People set boxes on the top of an indoor tug all day, up to 120 kg spread out, and lift the whole deck off for service. Design its top skin; 100 are made a year. Underneath it is stiffened by two ribs 585 mm long and 30 mm high, 370 mm apart, with three cross ribs between them. The ribs lie on rails 10 mm thick, and both should be out of sight from the side. A button box, 150 mm wide and 44 mm high, mounts on the front, centred 127 mm right of the middle and 23 mm below the top. It has four M5 screws, 43 mm apart across and 22 mm apart in height, and its lead passes through a 12 mm hole in the middle. Boxes of 500 x 400 mm must fit. It gets scratched and wiped with cleaners.

Scratches and cleaners rule out paint, so the skin is bare stainless, laser cut, folded and polished. With ribs below, 2 mm is thick enough and keeps the deck light to lift.

It is a shallow tray turned upside down, 590 mm long and 500 mm wide. The length gives the 585 mm ribs just enough room between the rims. The rim is 42 mm deep, which is 2 mm of skin, 30 of rib and 10 of rail, so neither ribs nor rails show from the side.

All four flanges close at the corners, where the seams are welded and polished smooth. That stiffens the edge and leaves no gap to catch a sleeve. The front rim has four 5.5 mm holes for the button box and the 12 mm hole for its lead. The cut edges are broken by 0.3 mm before bending, because hands lift the deck by its rim.

CAD program (FreeCAD, mm):

```python
"""Deck. Lies on its top, as it is bent."""

import math
import FreeCAD as App
import Part
from FreeCAD import Vector

HEIGHT = 547
CLEAR = {3: 3.4, 4: 4.5, 5: 5.5, 6: 6.6, 8: 9, 10: 11, 12: 13.5}
EDGE_BREAK = 0.3  # brushed onto the cut edges of what a hand meets
THIN = 2
DECK, DECK_RIM = (500, 590), 42
POD_X = -127
POD_Z = 524
BUTTON_PITCH = 43
POD_SCREWS = [(s * BUTTON_PITCH / 2, y) for s in (-1, 1) for y in (-11, 11)]
DECK_GROMMET = (12, 9, 15)
Y, Z = Vector(0, 1, 0), Vector(0, 0, 1)


def flange(a, b, t, angle, outline):
    """Bends a flange up from the edge a-b of a sheet that lies on z = 0, left of that edge. outline: along the edge from a, and up from the bend."""
    a, b = Vector(*a, 0), Vector(*b, 0)
    way = (b - a).normalize()
    hinge, out = a + Z * (2 * t), way.cross(Z)
    section = Part.Face(Part.makePolygon([a, b, b + Z * t, a + Z * t, a]))
    bend = section.revolve(hinge, way * -1, angle)
    points = [a + way * u + out * v for u, v in outline]
    leg = Part.Face(Part.makePolygon(points + points[:1])).extrude(Z * t)
    leg.rotate(hinge, way * -1, angle)
    return [bend, leg]


def break_edges(piece, size, shortest=26):
    """Breaks a sheet's outline on both faces; a size of 0 leaves the blank as it is cut. Screw holes and reliefs are brushed too, but drawn square"""
    if not size:
        return piece
    # the long edges up to 2 * THIN are where the bends run out, not cut edges
    outline = [
        e for e in piece.Edges
        if type(e.Curve) is Part.Line and e.Length > shortest and e.CenterOfMass.z > 2 * THIN + 0.1
    ]
    return piece.makeChamfer(size, outline)


def pan(wide, long, high, t):
    """A sheet on z = 0 with four flanges that close at the corners; outside sizes."""
    x, y, ear = wide / 2 - 2 * t, long / 2 - 2 * t, t - 0.2
    sheet = Part.makeBox(2 * x, 2 * y, t, Vector(-x, -y, 0))
    edge = [(-x, -y), (x, -y), (x, y), (-x, y), (-x, -y)]
    flanges = []
    for a, b in zip(edge, edge[1:]):
        run, leg = math.dist(a, b), high - 2 * t
        flanges += flange(a, b, t, 90, [(-ear, 0), (run + ear, 0), (run + ear, leg), (-ear, leg)])
    return sheet.multiFuse(flanges).removeSplitter()


# the corner seams are welded shut and polished, but drawn as folded
deck = pan(*DECK, DECK_RIM, THIN)
for d, (x, z) in [(CLEAR[5], p) for p in POD_SCREWS] + [(DECK_GROMMET[0], (0, 0))]:
    start = Vector(-POD_X - x, -DECK[1] / 2 - 2 * THIN, HEIGHT - POD_Z - z)
    deck = deck.cut(Part.makeCylinder(d / 2, 4 * THIN, start, Y))

result = break_edges(deck, EDGE_BREAK)
Part.show(result)
```
